At the lower end of a forearm, a steel cone with a 90 mm foot must carry a wrist housing that can be unbolted from below. The housing has a flange 150 mm across and 20 mm thick, a centring spigot 90 mm across and 4 mm high, and six M8 x 30 screws on a 126 mm circle. Some 1.6 kN hangs from the joint, and the tilted load and the operator's push add about 200 N m from any side. The yearly number is 60.

The screws come from below and leave 10 mm for their thread, so the plate is 10 mm thick and tapped right through. The worst screw carries 4 x 200 / (6 x 0.126) = 1.06 kN from the moment and 0.27 kN of weight, which is little for an M8.

I cut it by laser from S355, because it is welded to the cone. Its 150 mm outside matches the housing's flange.

The single 90.3 mm hole serves both neighbours. The cone's foot fills the upper half of the thickness and is welded there; the lower half stays free for the 4 mm spigot. One plain bore thus lines up cone and wrist, with no turned recess.

The part in build123d (millimetres):

```python
"""Cone flange."""

import math
from build123d import *

CONE_FLANGE_T = 10
WRIST_FLANGE_D = 150
WRIST_BOLT_R = 63
WRIST_PILOT = 90


def sin(a):
    return math.sin(math.radians(a))


def cos(a):
    return math.cos(math.radians(a))


def swung(point, angle):
    """A point after a turn about the origin, by an angle in degrees."""
    return point[0] * cos(angle) - point[1] * sin(angle), point[0] * sin(angle) + point[1] * cos(angle)


UP = (Align.CENTER, Align.CENTER, Align.MIN)
DOWN = (Align.CENTER, Align.CENTER, Align.MAX)
CUT = Mode.SUBTRACT


def ring_of(radius, count, start=0):
    return [swung((radius, 0), start + 360 * k / count) for k in range(count)]


def drill(d, places, depth=None):
    """Plain holes in the piece that is being built, right through unless a depth is given."""
    with Locations(*places):
        if depth:
            Cylinder(d / 2, depth, align=DOWN, mode=CUT)
        else:
            Hole(d / 2)


with BuildPart() as flange:
    Cylinder(WRIST_FLANGE_D / 2, CONE_FLANGE_T, align=UP)
    drill(WRIST_PILOT + 0.3, [(0, 0)])
    drill(8, ring_of(WRIST_BOLT_R, 6, 30))

result = flange.part
```
